A sheet-metal shelf with a parts feeder on it hangs from a wall plate, and two of these carry it. Each lies inside the shelf, square to the wall.

Measure y from the shelf's front edge to the rear and z up from its rim. The shelf's floor is at z = -37.5, with 6 mm holes on the bearer's centreline at y = 35, 125 and 215. The front edge's inner face is at y = 1.5, the rear edge's at 248.5. Floor and edges meet in bends of 1.5 mm inner radius. Through that rear edge and the 10 mm wall plate behind it come M5 screws at z = -9 and -30, reaching 8.7 mm past the inner face. A belt runs overhead at z = 8.8. Sideways there are 11 mm free on either side of the centreline.

Worst load on one bearer: 270 N down at y = 0, when someone leans on a corner, and 50 N at y = 125. 200 a year, indoors.

The load bends the bearer at the wall with 270 × 0.25 + 50 × 0.125 = 74 N m. A flat bar on edge is the simplest answer: 10 mm thick, 35 high and 233.5 long, cut by laser from 6061-T6 plate and anodised. With both threads taken out, its root section has about 1790 mm³, so the stress there is 41 MPa. It is highest at the rear thread in the underside, at y = 215, where 63 N m on about 1280 mm³ give 49 MPa, far below the 240 MPa at which 6061-T6 yields.

It stands on the shelf's floor and butts against the rear edge; its corners, rounded to 2 mm, clear the bend between them. Two M5 threads in that end take the wall's screws. Tipping about the lower edge of the end's flat, 2 mm above the floor, the upper one pulls with about 2.7 kN, which 8.7 mm of thread in aluminium holds. Three more M5 threads in the underside draw the shelf's floor up to the bar, so the thin sheet is held along its depth. All threads are 10 mm deep, in the middle of the 10 mm thickness.

The top ends at z = -2.5, over 10 mm below the belt, and the front at y = 15.

CAD program (FreeCAD, mm):

```python
"""Shelf bearer, drawn lying flat: X is the brief's y, Y is its z, and Z runs through the thickness."""

import math
import FreeCAD as App
import Part
from FreeCAD import Vector

SHEET = 1.5
SHELF_DEPTH = 250
SHELF_EDGE = 39
SHELF_FLOOR = SHEET - SHELF_EDGE
BEARER_FROM = 15
BEARER_HEIGHT = 35
BEARER_THICK = 10
BEARER_FEET, BEARER_ROOTS = (35, 125, 215), (-9, -30)
PITCH = {5: 0.8}
UP = Vector(0, 0, 1)


def hole_shape(d, depth):
    r, core, deep = d / 2, (d - PITCH[d]) / 2, depth + 3 * PITCH[d]
    tip = deep + core * math.tan(math.radians(20))
    points = [(0, 0), (r, 0), (r, depth), (core, depth), (core, deep), (0, tip), (0, 0)]
    profile = Part.Face(Part.makePolygon([Vector(x, 0, z) for x, z in points]))
    return profile.revolve(Vector(0, 0, 0), UP, 360)


def cut_holes(part, hole, way, points):
    """Cuts a pattern of holes in the part."""
    turn = App.Rotation(UP, way)
    return part.cut([hole.transformed(App.Placement(p, turn).toMatrix()) for p in points])


part = Part.makeBox(SHELF_DEPTH - SHEET - BEARER_FROM, BEARER_HEIGHT, BEARER_THICK,
                    Vector(BEARER_FROM, SHELF_FLOOR, 0))
part = part.makeFillet(2, [e for e in part.Edges if e.BoundBox.ZLength > BEARER_THICK / 2])

hole = hole_shape(5, 10)
part = cut_holes(part, hole, Vector(-1, 0, 0),
                 [Vector(SHELF_DEPTH - SHEET, z, BEARER_THICK / 2) for z in BEARER_ROOTS])
part = cut_holes(part, hole, Vector(0, 1, 0),
                 [Vector(y, SHELF_FLOOR, BEARER_THICK / 2) for y in BEARER_FEET])

result = part
Part.show(result)
```
